Rain that runs down a drone's battery bay must not pass through the bulkhead into the electronics behind it, yet three leads must. The bulkhead's flat face is 316 × 60 mm; from its centre, one window is 96 × 34 mm, 1 mm up, and two more reach from 70 to 141 mm out on each side, between 4 and 22 mm up. Two 8 mm leads, one above the other at 8.5 mm pitch, pass 130 mm out on one side with their middle 13.25 mm up, and come with 12 mm wide lugs already crimped on; a 3 mm cable passes 130 mm out on the other side, 8 mm up. A battery slides past 8 mm in front of the face. One is needed per aircraft, 100 a year.

One flat sheet can shut all three windows, and it has to give way for lugs and then close again. That means rubber: EPDM stands weather, and 2 mm leaves 6 mm to the passing battery. It is laser-cut, which needs no tool for 100 a year, and glued to the face.

At 296 × 56 mm it laps the windows by 7 mm at the ends and 6 mm at the top, enough for a glue line, and stays inside the bulkhead's edges.

The two thick leads share one slot, 8 mm wide and 16.5 mm long. The first lug goes through edgewise, the second stretches the rubber, and then the slot lies round both leads. The thin cable has a 3 mm hole of its own size. The small gaps between two round leads in a straight slot come to 18 mm² in all, and rain that runs down the sheet would creep in there. So once the leads are in, the gaps are filled with non-setting butyl sealant. It is also pressed round all three leads, since openings of their own size don't squeeze them. It sticks to the rubber, gives as the leads move, and can be picked out and renewed when a lead is changed.

CAD program (build123d, mm):

```python
"""Rear seal. It stretches over the lugs and closes round the leads."""

import math
from build123d import *

X, Y, Z = Vector(1, 0, 0), Vector(0, 1, 0), Vector(0, 0, 1)
RAIL_H = 60
SEAL = (296, 56, 2)  # shuts the windows of an end bulkhead
PACK_LANE, PACK_LEAD_Z, PACK_SIGNAL_Z = 130, (-12.5, -21), -22  # where the leads pass it: out from the middle, and heights from the bulkhead's top edge, 30 above the origin


def outline(points, radius=0):
    """A face through points; a third number rounds that corner, and radius the others."""
    points = list(points)
    if sum(a[0] * b[1] - a[1] * b[0] for a, b in zip(points, points[1:] + points[:1])) < 0:
        points.reverse()
    face = Face(Wire.make_polygon([(p[0], p[1], 0) for p in points]))
    for p in points:
        if r := p[2] if len(p) > 2 else radius:
            face = face.fillet_2d(r, [min(face.vertices(), key=lambda v: math.hypot(v.X - p[0], v.Y - p[1]))])
    return face


def prism(face, axis, start, end):
    """An outline drawn out along x (drawn in y, z), y (drawn in x, z) or z."""
    plane = {"x": Plane.YZ.offset(start), "y": Plane.XZ.offset(-start), "z": Plane.XY.offset(start)}[axis]
    return Solid.extrude(plane * face.faces()[0], {"x": X, "y": Y, "z": Z}[axis] * (end - start))


def slab(x0, x1, y0, y1, z0, z1, radius=0):
    return prism(oblong(x0, x1, y0, y1, radius), "z", z0, z1)


def oblong(x0, x1, y0, y1, radius=0):
    return outline([(x0, y0), (x1, y0), (x1, y1), (x0, y1)], radius)


def case(size, low=0, radius=3):
    return slab(-size[0] / 2, size[0] / 2, -size[1] / 2, size[1] / 2, low, low + size[2], radius)


upper, lower = PACK_LEAD_Z
with BuildPart() as part:
    add(case(SEAL))
    with BuildSketch():
        with Locations((PACK_LANE, (upper + lower + RAIL_H) / 2)):
            SlotCenterToCenter(upper - lower, 8, rotation=90)  # butyl sealant fills the gaps beside the leads once they are in
        with Locations((-PACK_LANE, PACK_SIGNAL_Z + RAIL_H / 2)):
            Circle(1.5)
    extrude(amount=SEAL[2], mode=Mode.SUBTRACT)

result = part.part
```
